- Joins the ankle hinge to the calf on the left side of a powered leg frame.
- Datum: ankle axis at the leg's middle; x back, y outward, z up.
- A metal hinge knuckle ends level at z = 19, from x = -2 to 51 and out to y = 73. Its 5 mm tang, y = 55 to 60, rises to z = 36. Two 5 mm pins cross it at (25, 28) and (43, 28); their spacing may differ from the strut's by 0.2 mm.
- The foot plate swings within 31 mm of the axis, inside y = 63.5.
- The calf plate's side lies at y = 22, x = 59 to 76. It has M4 threads at x = 67.5, z = 88 and 150, and a 2 mm tongue from z = 104 to 134, whose ends slope down to the side at z = 100 and 138. Its flange lies across the strut's back, from x = 76 to 80.
- A 30 mm calf strap pulls near x = 2, z = 204, outside a leg 67 mm to each side.
- Loads: 190 N down from the calf plate; 147 N at the strap in a stumble.
- Nothing beyond y = 87. Light rain. 120 a year, no moulds.

This strut has to pass from beside the ankle to behind the calf and then round to the strap. Such a twisted shape is costly to mill and needs no tool when sintered, so it is PA12, painted. Solid aluminium would weigh about 2.7 times as much.

The foot takes the knuckle's tang in a socket with 0.15 mm all round for glue. The rear pin has a round 5.1 mm hole. The front one has a 5.1 × 5.7 mm slot along the line between the pins: it accepts the spacing error, yet stays tight across that line, where the bending moment loads it.

At the calf, a recess fits over the plate's tongue, so the 190 N thrust bears on nylon faces and does not shear the screws. It does pull on them: the tongue's ends slope 2 mm in 4 mm, so without friction the thrust also pushes the strut outward with 190 × 4 / 2 = 380 N. The lower screw takes about 290 N of that, which is little for an M4. The top ends in an 8 mm thick tip with a 32 mm slot behind a rounded bar, which leaves the strap 2 mm of play and no sharp edge.

CAD program (CadQuery, mm):

```python
"""Left strut. It is drawn with y outward and mirrored at the end, so in the result outward is -y; x is back and z up from the ankle axis."""

import math
import cadquery as cq

SIDES = (-1, 1)  # minus, plus
CLEARANCE = {2: 2.4, 2.5: 2.9, 3: 3.4, 4: 4.5, 5: 5.5, 6: 6.6}
CHEEK_INSIDE = 63.5
CHEEK_OUTSIDE = 73
CHEEK_RADIUS = 16.5
KNUCKLE_INSIDE, KNUCKLE_LEAN, SEAM = 55, 38, 19  # the knuckle rises at this angle to its level seam with the strut
SEAM_FRONT, SEAM_REAR = [(SEAM * math.cos(math.radians(KNUCKLE_LEAN)) + s * CHEEK_RADIUS) / math.sin(math.radians(KNUCKLE_LEAN)) for s in SIDES]
REBATE = 31
TANG_T, TANG_GAP = 5, 0.15  # bonded and pinned into the strut
TANG_OUTLINE = [(8, SEAM, 0), (8, SEAM - 2, 0), (48, SEAM - 2, 0), (48, SEAM, 0), (42, SEAM, 2.2), (55, 32, 2), (51, 36, 2), (25, 36, 4)]
TANG_PIN, TANG_PIN_Y, TANG_PINS = (5, 12), 51.5, [(25, 28), (43, 28)]
TANG_HOLE, TANG_SLOT = TANG_PIN[0] + 0.1, 5.7  # in the strut the rear pin has a round hole, and the front one a slot along the line between them
STRUT_ROWS = [(SEAM, SEAM_FRONT, SEAM_REAR, 52.5, 52.5, CHEEK_OUTSIDE, 5), (33, 18, 61, 49, 45, 64, 7), (48, 35, 69, 41, 36, 55, 7), (64, 48, 74, 32, 27, 47, 7),
              (82, 56, 77, 22, 20, 42, 6), (102, 58, 77, 19, 18, 41, 6), (122, 58, 77, 19, 18, 41, 6), (141, 58, 77, 19, 18, 42, 6)]
STRUT_HORN = [([(55, 45, 156), (77, 45, 160), (77, 20, 160), (57, 20, 158)], 6), ([(48, 52, 167), (69, 55, 173), (68, 36, 179), (54, 33, 177)], 6),
              ([(41, 60, 174), (53, 66, 182), (52, 56, 197), (45, 49, 197)], 5)]
TIP_INSIDE, TIP_OUTSIDE = 68, 76
TIP_OUTLINE = [(33, 179, 0), (33, 213, 0), (14, 224, 20), (-4, 224, 3), (-1, 184, 2), (20, 184, 30)]
STRAP_BAR, STRAP_LEAN, STRAP_SLOT = (1.6, 204), 4.3, (8.5, 32)
CALF_FLANGE = 76
CALF_HALF = 22
CALF_KEY = (104, 134, 2)  # the calf plate's tongue, which brings its thrust into the strut
CALF_SCREW_X, CALF_SCREW_Z, CALF_SCREW_SEAT = 67.5, (88, 150), 35.5
STRUT_WASHER = (4.3, 9, 0.8)  # ISO 7089
STRUT_POCKET = (66.5, 129, 10, 26, 35)  # x, z, width, height and floor of the pocket that the calf plate's side covers


def both_halves(half):
    return [*half, *[(-x, y, r) for x, y, r in reversed(half)]]


def rounded(workplane, corners):
    """Lines and tangent arcs through corners (x, y, radius)."""
    points = [cq.Vector(x, y) for x, y, _ in corners]
    for k, (p, (_, _, radius)) in enumerate(zip(points, corners)):
        a, b = (points[k - 1] - p).normalized(), (points[(k + 1) % len(points)] - p).normalized()
        half = a.getAngle(b) / 2
        back = radius / math.tan(half)
        start = p + a * back
        workplane = workplane.lineTo(start.x, start.y) if k else workplane.moveTo(start.x, start.y)
        if radius:
            middle, end = p + (a + b).normalized() * (radius / math.sin(half) - radius), p + b * back
            workplane = workplane.threePointArc((middle.x, middle.y), (end.x, end.y))
    return workplane.close()


def beside(corners, distance):
    """The same corners, moved to the left of their path by distance."""
    points, moved = [cq.Vector(x, y) for x, y, _ in corners], []
    for k, (p, c) in enumerate(zip(points, corners)):
        a, b = (p - points[k - 1]).normalized(), (points[(k + 1) % len(points)] - p).normalized()
        q = p + cq.Vector(-a.y - b.y, a.x + b.x) * (distance / (1 + a.dot(b)))
        moved.append((q.x, q.y, c[2] and max(c[2] - distance * math.copysign(1, a.cross(b).z), 0)))
    return moved


def bevelled(corners, bevel):
    """Section of a strut from its corners: outer front, outer rear (with the broad bevel), inner rear, inner front."""
    c, sizes = [cq.Vector(p) for p in corners], (1.5, bevel, 2, 1.5)
    return [c[k] + (c[(k + s) % 4] - c[k]).normalized() * sizes[k] for k in range(4) for s in SIDES]


def level_section(z, front, rear, inner_front, inner_rear, outer, bevel):
    return bevelled([(front, outer, z), (rear, outer, z), (rear, inner_rear, z), (front, inner_front, z)], bevel)


def on_rails(sections):
    """A smooth solid whose edges run through the corners of the sections."""
    rails = [cq.Edge.makeSpline(list(corners), parameters=list(range(len(sections)))) for corners in zip(*sections)]
    sides = [cq.Face.makeRuledSurface(a, b) for a, b in zip(rails, rails[1:] + rails[:1])]
    ends = [cq.Face.makeFromWires(cq.Wire.makePolygon(s, close=True)) for s in (sections[0], sections[-1])]
    return cq.Solid.makeSolid(cq.Shell.makeShell([*sides, *ends])).fix()


def upright(y):
    """Workplane at this y, with x back, z up and its normal inward."""
    return cq.Workplane("XZ", origin=(0, y, 0))


CALF_BODY = both_halves([(CALF_HALF, 60, 0), (CALF_HALF, CALF_KEY[0] - 4, 6), (CALF_HALF + CALF_KEY[2], CALF_KEY[0], 3), (CALF_HALF + CALF_KEY[2], CALF_KEY[1], 3), (CALF_HALF, CALF_KEY[1] + 4, 6), (CALF_HALF, 175, 0)])
TIP_T = TIP_OUTSIDE - TIP_INSIDE
TIP_Y = TIP_INSIDE + TIP_T / 2

root, bottom, top = TIP_OUTLINE[0][0], TIP_OUTLINE[0][1], TIP_OUTLINE[1][1]
last = bevelled([(root, TIP_INSIDE, bottom), (root, TIP_OUTSIDE, bottom), (root, TIP_OUTSIDE, top), (root, TIP_INSIDE, top)], 2)
strut = cq.Workplane(obj=on_rails([*[level_section(*row) for row in STRUT_ROWS], *[bevelled(*row) for row in STRUT_HORN], last]))

tip = rounded(upright(TIP_INSIDE), TIP_OUTLINE).extrude(-TIP_T)
tip = tip.faces("<Y or >Y").edges("not >X").chamfer(1.2)
strut = strut.union(tip)

# strap slot behind a round-edged bar
strap_slot = (
    cq.Workplane("XY")
    .box(STRAP_SLOT[0], 2 * TIP_T, STRAP_SLOT[1], centered=(False, True, True))
    .cut(cq.Workplane("XY").cylinder(STRAP_SLOT[1], TIP_T / 2 - 0.05))
    .rotate((0, 0, 0), (0, 1, 0), -STRAP_LEAN)
    .translate((STRAP_BAR[0], TIP_Y, STRAP_BAR[1]))
)
strut = strut.cut(strap_slot)

# seats for the calf plate
strut = strut.cut(rounded(cq.Workplane("YZ", origin=(CALF_FLANGE, 0, 0)), CALF_BODY).extrude(-26))
strut = strut.cut(cq.Workplane("XY", origin=(CALF_FLANGE + 5, 0, 120)).box(10, 120, 130))
screws = upright(CALF_SCREW_SEAT).pushPoints([(CALF_SCREW_X, z) for z in CALF_SCREW_Z])
strut = strut.cut(screws.circle(CLEARANCE[4] / 2).extrude(CALF_SCREW_SEAT))
washers = upright(CALF_SCREW_SEAT).pushPoints([(CALF_SCREW_X, z) for z in CALF_SCREW_Z])
strut = strut.cut(washers.circle(STRUT_WASHER[1] / 2 + 0.3).extrude(-15))

pocket = (
    upright(STRUT_POCKET[4])
    .center(*STRUT_POCKET[:2])
    .rect(*STRUT_POCKET[2:4])
    .extrude(STRUT_POCKET[4])
    .edges("|Y")
    .fillet(4)
)
strut = strut.cut(pocket)

# rebate in which the foot plate swings
strut = strut.cut(upright(CHEEK_INSIDE).circle(REBATE).extrude(20))

# socket for the knuckle's tang
socket = rounded(upright(KNUCKLE_INSIDE - TANG_GAP), beside(TANG_OUTLINE, -TANG_GAP)).extrude(-TANG_T - 2 * TANG_GAP)
strut = strut.cut(socket)

# slot and hole for the tang's pins
pins_y = TANG_PIN_Y + TANG_PIN[1]
strut = strut.cut(upright(pins_y).pushPoints(TANG_PINS[:1]).slot2D(TANG_SLOT, TANG_HOLE).extrude(2 * TANG_PIN[1]))
strut = strut.cut(upright(pins_y).pushPoints(TANG_PINS[1:]).circle(TANG_HOLE / 2).extrude(2 * TANG_PIN[1]))

result = strut.mirror("XZ")
```
